Six horizontal rails in a server cabinet carry the equipment's uprights between the front and rear corner posts; 9,000 are needed a year. Each rail is screwed to two steel blocks, 908 mm apart between centres. A block is 16 mm long and 30 high, stands 15.9 mm proud of its post, and has two M6 threads, 15 mm apart, one above the other.

Two brackets clamp to the opposite face, each with two M6 screws 15 mm apart vertically, drawn into a loose nut plate 16 x 30 x 6.4 mm behind the rail. Each bracket has a second pair of holes 13 mm along, and must be able to stop anywhere from 64 to 167 mm in from the block centres. It brings 1,112 N downward; the equipment takes the sideways moment. Two of the six rails also take an M6 earth screw at mid-length. There is room for 950 mm of length and 35 mm of depth toward the side wall. Indoor air.

With both brackets 167 mm in, the rail sees 1,112 N x 167 mm = 186 N·m. A channel 40 mm high with 13 mm legs, in 2.28 mm sheet, has about 1,260 mm³ left at the slots. That gives 147 MPa, so structural steel S355 has ample reserve.

The legs point to the side wall. Blocks and nut plates, 30 mm high, lie between them in 35.4 mm, and the legs stop 5 mm short of the posts.

Two rows of 33 slots, 19.4 x 6.4 mm, run along the web. An M6 screw travels 13.4 mm in a slot, and the bracket's second holes shift it by 13, so with a pitch of 26 mm no position is lost. The slots' lower edges carry the weight. A slot at mid-length takes the earth screw.

The rail is punched from zinc-coated sheet of that class, S350GD, and folded twice. The slots stay 4.7 mm, two thicknesses, from the bends. Plain 6.6 mm holes at the ends fix it to the blocks.

The model, in CadQuery:

```python
"""Depth rail. A slotted channel whose ends lie over the posts' seats; z points to the side panel."""

import cadquery as cq

FRAME_T = 2.28
DEPTH = 1000
LIP_V = 46
RAIL_H = 40
RAIL_LEG = 13
SLOT, SLOT_PITCH, SLOT_COUNT, SLOT_ROWS = (19.4, 6.4), 26, 33, 15


def folded(width, leg, t, length):
    """A length of bent sheet: a channel open towards +z, centred on the YZ plane."""
    outside = (
        cq.Workplane("XY")
        .box(length, width, leg, centered=(True, True, False))
        .edges("|X and <Z")
        .fillet(2 * t)
    )
    inside = (
        cq.Workplane("XY", origin=(0, 0, t))
        .box(length, width - 2 * t, leg, centered=(True, True, False))
        .edges("|X and <Z")
        .fillet(t)
    )
    return outside.cut(inside)


slots = (
    cq.Workplane("XY")
    .rarray(SLOT_PITCH, SLOT_ROWS, SLOT_COUNT, 2)
    .slot2D(*SLOT)
    .extrude(FRAME_T)
)
holes = (
    cq.Workplane("XY")
    .rarray(DEPTH - 2 * LIP_V, SLOT_ROWS, 2, 2)
    .circle(6.6 / 2)
    .extrude(FRAME_T)
)

rail = folded(RAIL_H, RAIL_LEG, FRAME_T, DEPTH - 2 * LIP_V + 16).cut(slots).cut(holes)

result = rail
```
